A plastic cradle that holds a hot wok ends at the front in a round flange. Please design what that flange rests on, inside the machine's front panel.

Take the flange's centre as datum and measure y back from the panel's front face. The flange has a radius of 96 mm and runs from y 0.3 to 4.3; its axis rises 3° to the rear, as the whole cradle does. The panel is 1 mm stainless sheet with an opening of 96.2 mm radius, so its own edge carries only 0.7 mm of the flange. The load is up to 85 N downward, when a full wok hangs out of the front, and the cook's pull must not let the cradle roll sideways. A thin bed of silicone goes between. Water and sauce run over the flange. Two per machine make 800 a year.

On the panel's edge alone, an error of 0.7 mm in assembly would drop the cradle. A curved strip behind the opening carries the flange's other 3.3 mm.

It is 1 mm 304, laser-cut and rolled, and is welded to the panel, which is also stainless. The inside radius is 96.2 mm, flush with the opening. As the flange tilts and the strip doesn't, the silicone's bed at the bottom grows from 0.1 mm at the panel to 0.3 mm at the flange's rear. The arc reaches 50° to each side of the bottom, so the flange can't roll out sideways, and ends in straight tails of 5 mm. No round seat keeps a round flange from turning on the spot; the two screws at the cradle's rear end do that.

The strip is 10 mm wide. Over the arc's 147 mm chord, 85 N on 3.3 mm of flange is 0.2 MPa, which neither silicone nor plastic will notice.

CAD program (OpenSCAD, mm):

```openscad
// Cradle seat, about the flange's centre; y = 0 is the panel's rear face, 1 mm behind its front face.

$fn = 360;

SKIN = 1.0;
LINER_R = 96;
SEAT_W = 10;
SEAT_ANGLE = 50;
LENGTH = 5;

r = LINER_R + 0.2;

// One face of the bent sheet: an arc with a straight flange at each end.
// side = 1 runs from -x to +x, side = -1 runs back.
function bend(r, side) = [
    side * [-r * sin(SEAT_ANGLE) - LENGTH * cos(SEAT_ANGLE), 0]
        + [0, -r * cos(SEAT_ANGLE) + LENGTH * sin(SEAT_ANGLE)],
    for (a = [-SEAT_ANGLE : 360 / $fn : SEAT_ANGLE])
        [side * r * sin(a), -r * cos(a)],
    side * [r * sin(SEAT_ANGLE) + LENGTH * cos(SEAT_ANGLE), 0]
        + [0, -r * cos(SEAT_ANGLE) + LENGTH * sin(SEAT_ANGLE)]
];

module seat() {
    translate([0, SEAT_W, 0])
        rotate([90, 0, 0])
            linear_extrude(height = SEAT_W)
                polygon(concat(bend(r + SKIN, 1), bend(r, -1)));
}

seat();
```
